A 190 kg truck battery is pushed sideways into its bay and can be bolted only at the near end. This part holds the far end, out of reach and out of sight. The bay's walls are 241 mm apart. The battery's end face carries two pegs of 16 mm diameter, 70 mm either side of the bay's middle and 550 mm above the battery's underside; they stand out 33 mm, and their last 10 mm taper to 8 mm. The battery comes to rest with a 6 mm gap before this part. It must stay put through jolts of up to 1 g. The yearly need is 120.

A bar across the bay with two holes catches the pegs without any action by the fitter. It is laser cut from 12.7 mm S235, 241 mm long and 50 mm high, and welded to both walls.

The holes are 23 mm, which gives 3.5 mm round each peg. The battery arrives blind, and its position depends on guides and welded walls, so close holes could jam; the tapered tips find these easily. With the 6 mm gap, the pegs' full diameter passes right through the 12.7 mm plate.

Strength is no issue. A 1 g jolt puts 0.93 kN on each peg, 50 mm from the wall. At the hole, where 27 mm of height remains, that gives about 10 MPa. Mild steel is enough.

The part in FreeCAD (millimetres):

```python
"""Battery stop."""

import FreeCAD as App
import Part
from FreeCAD import Vector


def grid(us, vs):
    return [(u, v) for u in us for v in vs]


def both(u):
    return (-u, u)


T10 = 9.53
T13 = 12.7
drive_wall_y, mast_wall_y = -505, -245  # outer faces of the battery bay
bay_front, bay_back = drive_wall_y + T10, mast_wall_y - T10
bay_length = bay_back - bay_front
battery_pegs = grid(both(70), (550,))
battery_peg_d = 16
peg_play = 3.5


def holes(shape, spots, d, start, end):
    tools = [Part.makeCylinder(d / 2, end - start, Vector(start, y, z), Vector(1, 0, 0)) for y, z in spots]
    return shape.cut(tools)


stop = Part.makeBox(T13, bay_length, 50, Vector(0, -bay_length / 2, battery_pegs[0][1] - 50 / 2))
result = holes(stop, battery_pegs, battery_peg_d + 2 * peg_play, 0, T13)
Part.show(result)
```
